Each end of a stone polisher's bridge rides on a hollow truck 1,100 mm long over its 2 mm hood, and this is the truck's outer side wall, 120 a year. From the drive shaft's axis, soles 20 mm thick lie 0.5 mm below to 19.5 above, at 300 to 542 mm either way, over guide blocks at ±430 whose screws must stay reachable; the deck's top is at 319, and a reducer with a 200 mm flange and four M10 bolts on a 165 circle, or a plain cover on the other truck, closes the hole through which a 78 mm pinion goes in. A bracket covers -565 to -470, the motor's end reaches +417, and switches sit at ±520 with M4 screws at heights 0 and 16; the truck carries 13.5 kN, the reducer twists with 190 N m, and slurry splashes everything.

Half the truck's load at mid-span gives 6,750 x 860 / 4 = 1.45 kN m. The 277 mm of plate above the pinion's hole, 12 mm thick, takes it at 9 MPa. The reducer adds 190 / (4 x 0.0825) = 0.58 kN to each M10 bolt, and 12 mm gives those threads enough depth.

It is S235 plate, laser-cut, then drilled and tapped. The outline is 1,096 mm long, so the hood closes it to 1,100. A round lobe reaches 100 mm below the axis to back the whole reducer flange, and an 84 mm hole passes the pinion.

Two openings, 116 x 96 mm, lead to the guide blocks. They are centred at -385 and +465, not at ±430, so that a 150 mm cover clears the bracket by 10 mm and the motor hides only 10 mm of the other opening. M5 threads hold the covers. The M4 threads are blind, which keeps water out. One plate fits both trucks.

The part in CadQuery (millimetres):

```python
"""Outer cheek."""

import cadquery as cq

BOTH = (-1, 1)
COARSE = {4: 0.7}
SHIM_T = 1
RAIL_BEAM_Z = 1095
RAIL_FOOT_T = 15
RAIL_WEB = (70, 140, 4)
BED_Z, BED_T = RAIL_BEAM_Z + RAIL_FOOT_T + RAIL_WEB[1], 20
TROUGH_Z = BED_Z + BED_T
MODULE = 3
PINION_TEETH = 24
PINION_R = MODULE * PINION_TEETH / 2
RACK_W = 30
TRUCK_L = 1100
CHEEK_T = 12
HOOD_T = 2
TRUCK_Z, TRUCK_LOW_Z, TRUCK_TOP_Z, SLOPE_YS = 1314, 1503, 1653, (255, 405)
HATCH, HATCH_YS, HATCH_Z, HATCH_SCREWS = (150, 130, 2), (-385, 465), 1425, [(a * 67, b * 57) for a in BOTH for b in BOTH]
SWITCH_HOLES = [(8, 0), (24, 0)]
LIMIT_SWITCH_Y, LIMIT_SWITCH_Z = 520, 1358
CROSS_SHAFT_Z = TROUGH_Z + SHIM_T + RACK_W - MODULE + PINION_R
PINION_WAY = 84
REDUCER_FLANGE = 200
REDUCER_BOLTS = 165


def about(centres, spots):
    return [(cx + x, cy + y) for cx, cy in centres for x, y in spots]


def mirrored(half):
    """An outline from its right half."""
    return [*half, *[(-x, y) for x, y in reversed(half)]]


def truck_outline(bottom):
    end = TRUCK_L / 2 - HOOD_T
    return mirrored([(y, z - CROSS_SHAFT_Z) for y, z in ((end, bottom), (end, TRUCK_LOW_Z), (SLOPE_YS[1], TRUCK_LOW_Z), (SLOPE_YS[0], TRUCK_TOP_Z))])


def cheek_blank():
    return (
        cq.Workplane("XY")
        .polyline(truck_outline(TRUCK_Z))
        .close()
        .extrude(CHEEK_T)
        .edges("|Z")
        .filter(lambda e: abs(abs(e.Center().x) - SLOPE_YS[1]) > 1)
        .fillet(2 * HOOD_T)
    )


def make_outer_cheek():
    hatches = [(y, HATCH_Z - CROSS_SHAFT_Z) for y in HATCH_YS]
    switches = [(s * LIMIT_SWITCH_Y, LIMIT_SWITCH_Z - CROSS_SHAFT_Z - x) for s in BOTH for x, _ in SWITCH_HOLES]
    flange = cq.Workplane("XY").circle(REDUCER_FLANGE / 2).extrude(CHEEK_T)
    windows = (
        cq.Workplane("XY")
        .pushPoints(hatches)
        .box(HATCH[0] - 34, HATCH[1] - 34, CHEEK_T, centered=(True, True, False))
        .edges("|Z")
        .fillet(12)
    )
    # A blind tapped hole is drilled three pitches deeper.
    pitch = COARSE[4]
    core = round(4 - pitch + 0.01, 1)
    return (
        cheek_blank()
        .union(flange)
        .cut(windows)
        .faces(">Z")
        .workplane(origin=(0, 0, CHEEK_T))
        .hole(PINION_WAY)
        .polarArray(REDUCER_BOLTS / 2, 45, 360, 4)
        .hole(10)
        .pushPoints(about(hatches, HATCH_SCREWS))
        .hole(5)
        .pushPoints(switches)
        .cboreHole(core, 4, 7, depth=7 + 3 * pitch)
    )


result = make_outer_cheek()
```
